The probe of a hand-held roughness tester plugs into a sleeve. We need the insulator that carries its three contact pins and turns it upright.

Measured from the end face and axis of the probe's brass spigot:
- The spigot is 7.97 mm outside, bored 6.5 mm for 12.5 mm. A 2 mm wide slot cuts through its underside, straight for 2 mm.
- The sleeve, 8 mm inside and 9.5 mm outside, has a 2 mm keyway through its underside, flared at the mouth. Nothing may stand outside it.
- Pins of 1 x 11 mm lie 120° apart on a 3.4 mm circle, one straight below the axis. They stand 5 mm out in front; at least 1.5 mm stays bare behind for solder.
- The probe must be upright before the pins reach the receptacles, 10.3 mm inside the sleeve.
- Each pin takes 1.2 N to withdraw.
- Oil mist.
- 1,500 a year.

The part has to insulate three pins, hold them in position and key the probe. One moulding in PBT with 30% glass does all three. It stands oil, and it tolerates brief soldering on the pins where ABS would soften.

The disc is 6.45 mm across at the mating face, which leaves a thin bond gap in the 6.5 mm bore. It narrows by 0.5° a side towards the back so that it leaves the mould. At 4 mm long it leaves 2 mm of each pin free for solder. The 1.05 mm holes leave room for adhesive: 1.2 N over π x 1 x 4 = 12.6 mm² is only 0.1 MPa.

The lug starts flush with the mating face, so it enters the keyway 5.3 mm before the pins touch. It is 1.9 mm wide for the 2 mm slots in spigot and sleeve, and reaches 4.6 mm from the axis, 0.15 mm short of the sleeve's outside.

CAD program (CadQuery, mm):

```python
"""Pickup plug."""

import cadquery as cq

DRAFT = 1
BOND = 0.05
PLUG_D = 6.5
PLUG_L = 4
LUG = (2, 1.9, 4.6)
PIN_D = 1
PINS = (1.7, 30, 360, 3)  # radius, start angle, sweep, count

disc = cq.Workplane("YZ").circle((PLUG_D - BOND) / 2).extrude(PLUG_L, taper=DRAFT / 2)
lug = cq.Workplane("XY", origin=(0, 0, -LUG[2])).box(*LUG, centered=(False, True, False))
holes = (
    cq.Workplane("YZ")
    .polarArray(*PINS)
    .circle((PIN_D + BOND) / 2)
    .extrude(PLUG_L)
)

result = disc.union(lug).cut(holes)
```
